A mask aligner's wafer drawer runs on two rails, and a post under each holds the ball carriage that guides it. The same piece must serve left and right.

Heights count from the 12 mm aluminium plate on which the post stands, the rest from the post's middle. The carriage sits with its mounting face down at 135 mm. It is 32 mm wide and has four M3 threads, 4 mm deep, on a 25 mm square. The drawer's underside passes at 151 mm. Rubber buffers, 14 mm in diameter, hang 9 mm down from it, 23.5 mm inboard. They must strike the post when their centres are 32 mm in front of it or behind it.

The drawer weighs about 6 kg. Stopped from 0.4 m/s within 3 mm, it loads each post with up to 160 N. Drawn out, its centre of mass is 220 mm in front. Clean room; 100 posts a year.

The post lifts a carriage 135 mm above the plate and also stops the drawer at both ends. I mill it from 6061-T6 as an I: two flanges, 36 x 50 x 8.5 mm, and a 12 mm web. The open flanks let a key reach the screws of both flanges, and the web stays 3 mm clear of the M4 heads at the foot. Through 8.5 mm, an M3 x 12 screw takes 3.5 mm of the carriage's 4 mm thread.

A lug rises beside the carriage, 1 mm clear of it, to 149 mm. That is 2 mm under the drawer, and it catches 7 mm of each buffer's height. Lug and post are 50 mm deep, so a buffer of 7 mm radius touches at 32 mm. Front and back are alike, so the post only needs turning round for the other side.

The web's 50 mm lie along the drawer's travel. At the outer stop, 160 N x 137 mm and 30 N of weight x 220 mm give 28,500 / 5,000 mm³ = 6 MPa.

CAD program (FreeCAD, mm):

```python
"""Drawer post."""

import FreeCAD as App
import Part
from FreeCAD import Vector

CLEARANCE = {3: 3.4, 4: 4.5}

WELL_Z0 = 700
GUIDE_H = 16
PLATE = 12
TIER = GUIDE_H + PLATE
RING_H = 25
THETA_BOSS = 4
THETA_PLATE_Z1 = WELL_Z0 + 2 * TIER + RING_H + THETA_BOSS + PLATE
DRAWER_Z0 = 948
POST_X, POST_Y, POST_H = 18, 25, DRAWER_Z0 - GUIDE_H - THETA_PLATE_Z1
POST_FLANGE, POST_WEB = 8.5, 12
LUG_X0, LUG_X1 = -28, -17  # beside the carriage; it takes the drawer's buffers
LUG_Z0, LUG_Z1 = POST_H - POST_FLANGE, POST_H + 14


def bore(d, x, y, z):
    """A clearance hole up through a flange."""
    return Part.makeCylinder(CLEARANCE[d] / 2, POST_FLANGE, Vector(x, y, z))


post = Part.makeBox(2 * POST_X, 2 * POST_Y, POST_H, Vector(-POST_X, -POST_Y, 0))
pockets = [
    Part.makeBox(POST_X - POST_WEB / 2, 2 * POST_Y, POST_H - 2 * POST_FLANGE, Vector(x, -POST_Y, POST_FLANGE))
    for x in (-POST_X, POST_WEB / 2)
]
lug = Part.makeBox(LUG_X1 - LUG_X0, 2 * POST_Y, LUG_Z1 - LUG_Z0, Vector(LUG_X0, -POST_Y, LUG_Z0))

post_holes = [bore(4, x, y, 0) for x in (-12.5, 12.5) for y in (-19, 19)]
carriage_holes = [bore(3, x, y, POST_H - POST_FLANGE) for x in (-12.5, 12.5) for y in (-12.5, 12.5)]

result = post.cut(pockets).fuse(lug).removeSplitter()
result = result.cut(post_holes + carriage_holes).removeSplitter()
Part.show(result)
```
